An upright sheet panel with a robot's motor drivers and controller stands on two posts, and this is the post. Above the deck, the panel reaches from 115 to 369 mm, and its 6.6 mm screw holes are at 181 and 286 mm on each post's centre line; the panel's front face lies 10 mm behind the post's axis, where the 4 mm deck has one 6.6 mm hole. Screws for the panel are driven from its rear with one hand, while the other holds the panel. During service a hand may push the panel forward with 100 N, at worst at its top edge, shared by both posts. Dry indoor use; 1,000 a year.

The panel needs a flat face to bear on, so I take 20 mm square bar: its side lies exactly 10 mm from the axis. It is aluminium 6061-T6, sawn to 300 mm against a stop, then drilled and tapped in a jig.

Two M6 threads run right through the post at 181 and 286 mm. No nut is needed behind, and a through hole is easier to tap than a blind one. The post ends 14 mm above the upper screw; the panel's last 69 mm stand free. A single M6 thread in the foot takes a screw from under the deck.

With the push at the top edge, each post gets 50 N × 369 mm = 18.5 N m at its foot. The square gives 18,450 / 1,333 mm³ = 14 MPa. The foot tips about its edge, 10 mm from the screw, so the screw must clamp with at least 1,850 N, well within an M6. The wide square foot is what makes one screw enough.

CAD program (build123d, mm):

```python
"""Panel post."""

import math
from build123d import *

PLATE_T = 4
PLATE_Z = 140
DECK_Z = PLATE_Z + PLATE_T
PANEL_Z = 405
PANEL_POST, PANEL_POST_HEIGHT, PANEL_SCREW_LEVELS = 20, 300, (-80, 25)
PITCH = {3: 0.5, 4: 0.7, 5: 0.8, 6: 1, 8: 1.25, 10: 1.5}
TAP_DEPTH = 14
DRILL_DEPTH = 19
ON_BASE = Align.CENTER, Align.CENTER, Align.MIN
UNDER = Align.CENTER, Align.CENTER, Align.MAX


def blind_hole(d, depth, tap=None, tap_depth=TAP_DEPTH):
    """A drilled hole that runs down from z = 0 and ends in the drill's point, with its thread at the major diameter."""
    with BuildPart(mode=Mode.PRIVATE) as hole:
        Cylinder(d / 2, depth, align=UNDER)
        with Locations((0, 0, -depth)):
            Cone(0, d / 2, d / 2 / math.tan(math.radians(59)), align=UNDER)
        if tap:
            Cylinder(tap / 2, tap_depth, align=UNDER)
    return hole.part


def tapped_hole(d):
    return blind_hole(d - PITCH[d], DRILL_DEPTH, d)


def facing(origin, way):
    return Location(Plane(origin, z_dir=way))


PANEL_POST_HOLES = [PANEL_Z + level - DECK_Z for level in PANEL_SCREW_LEVELS]

foot_hole = tapped_hole(6)
with BuildPart() as post:
    Box(PANEL_POST, PANEL_POST, PANEL_POST_HEIGHT, align=ON_BASE)
    with Locations(Rot(180, 0, 0)):
        add(foot_hole, mode=Mode.SUBTRACT)
    with Locations(*[facing((0, 0, z), (0, 1, 0)) for z in PANEL_POST_HOLES]):
        Cylinder(6 / 2, 2 * PANEL_POST, mode=Mode.SUBTRACT)

result = post.part
```
